The drone's charging socket and card slot sit behind an opening in its tail. Design the cover that keeps dust out.

Datum: centreline, foot of the tail's outer face; y aft, z up, in mm. The face leans 22° forward and its wall is 1.02 thick. The opening is 21.2 wide, with its top edge at z 9.8, and is open at the foot. There a deck lies with its top at z 0.9 and its aft edge at y -1.6; farther than 9.3 from the centre, the edge steps forward to y -4.4. A circuit board lies above the deck, underside at z 3.1. Between the two stand a pair of posts, inner faces 9.3 either side of centre, from y -7.4 to -5.4. The channel ahead of them is free to y -25.

A fingernail opens the cover. It comes back at least 10 mm, bends aside for the plug and must not get lost. Outdoors, -10 to 40 °C. 100,000 a year.

The cover has to bend, snap shut and stay attached, so one soft TPU moulding does all three.

The plate is 21 x 10 mm and 1.1 mm thick, flush with the wall, with 0.1 mm of play at each side. A plate 9.5 mm high would leave 0.55 mm open at the top, across the whole width, and let dust in; at 10 mm only 0.1 mm is left there too. The deck's edge stops it from going in. Two barbs stand 0.5 mm out of its sides and catch 0.4 mm behind the opening's edges. A 12 mm wide nick in the lower edge takes the nail; it leaves 0.25 mm open above the deck, a small leak that stays.

Two straps, 0.9 mm wide and 2 mm high, run forward in the 2.2 mm between deck and board. Each ends in a hook that reaches 1.2 mm outward. With the cover shut the hook lies 13 mm ahead of its post, so the cover draws out 13 mm and is then held.

In the mould the piece lies aslant, so that plate and straps both draw. The barbs are soft enough to strip.

CAD program (CadQuery, mm):

```python
"""Port flap. The brief's datum lies at y 49.4, z 69.8 here."""

import math
import cadquery as cq

WALL = 1.1
SEAM_GAP = 0.1
DECK_Z = 69.6
TAIL_FOOT_Z = 69.8
TAIL_FACE = [(49.4, TAIL_FOOT_Z), (44.8, 81)]  # y and z of the sloping face that holds the port flap
FLAP_X = 10.6
TETHER_X, TETHER_HOOK, TETHER_POST_Y, FLAP_TRAVEL = (8.3, 9.2), 1.2, (42, 44), 13  # the flap's two straps run past posts on the deck
PORT_BOARD_Z = 72.9


def flap_plane():
    (y0, z0), (y1, z1) = TAIL_FACE
    return cq.Plane(origin=(0, y0, z0), xDir=(-1, 0, 0), normal=(0, z1 - z0, y0 - y1))


def sill_y():
    (y0, z0), (y1, z1) = TAIL_FACE
    slope = (y1 - y0) / (z1 - z0)
    return y0 + slope * (DECK_Z + WALL - z0) - WALL * math.hypot(1, slope)


SILL_Y = sill_y()  # the deck's edge stops the flap


def make_port_flap():
    """Held shut by two barbs. Its straps run between deck and port board; drawn out to their hooks, they let it bend aside."""
    at, wide, low, high = flap_plane(), FLAP_X - SEAM_GAP, 0.5, 10.5  # the upper edge ends 0.1 under the opening's
    (inner, outer), hook = TETHER_X, TETHER_POST_Y[0] - FLAP_TRAVEL
    strap = [(inner, SILL_Y + 0.2), (inner, hook - 3), (outer, hook - 3), (outer + TETHER_HOOK, hook - 0.6), (outer + TETHER_HOOK, hook), (outer, hook), (outer, SILL_Y + 0.2)]

    plate = (
        cq.Workplane(at)
        .center(0, (low + high) / 2)
        .placeSketch(cq.Sketch().rect(2 * wide, high - low).vertices().fillet(1.4))
        .extrude(-WALL)
    )
    barbs = (
        cq.Workplane(cq.Plane(origin=at.origin, xDir=at.xDir, normal=at.yDir * -1))
        .workplane(offset=-3)
        .polyline([(wide - 1, -0.5), (wide, -0.5), (wide, -WALL - 0.1), (wide + 0.5, -WALL - 0.1), (wide - 0.3, -2.6), (wide - 1, -2.6)])
        .close()
        .extrude(2)
    )
    nail_nick = (
        cq.Workplane(at)
        .workplane(offset=1)
        .center(0, 1.7 / 2)
        .placeSketch(cq.Sketch().rect(12, 1.7).vertices().fillet(0.5))
        .extrude(-3)
    )
    straps = (
        cq.Workplane("XY", origin=(0, 0, DECK_Z + WALL))
        .polyline(strap)
        .close()
        .extrude(PORT_BOARD_Z - 0.2 - DECK_Z - WALL)
    )
    return (
        plate
        .union(barbs)
        .union(barbs.mirror("YZ"))
        .cut(nail_nick)
        .union(straps)
        .union(straps.mirror("YZ"))
    )


result = make_port_flap()
```
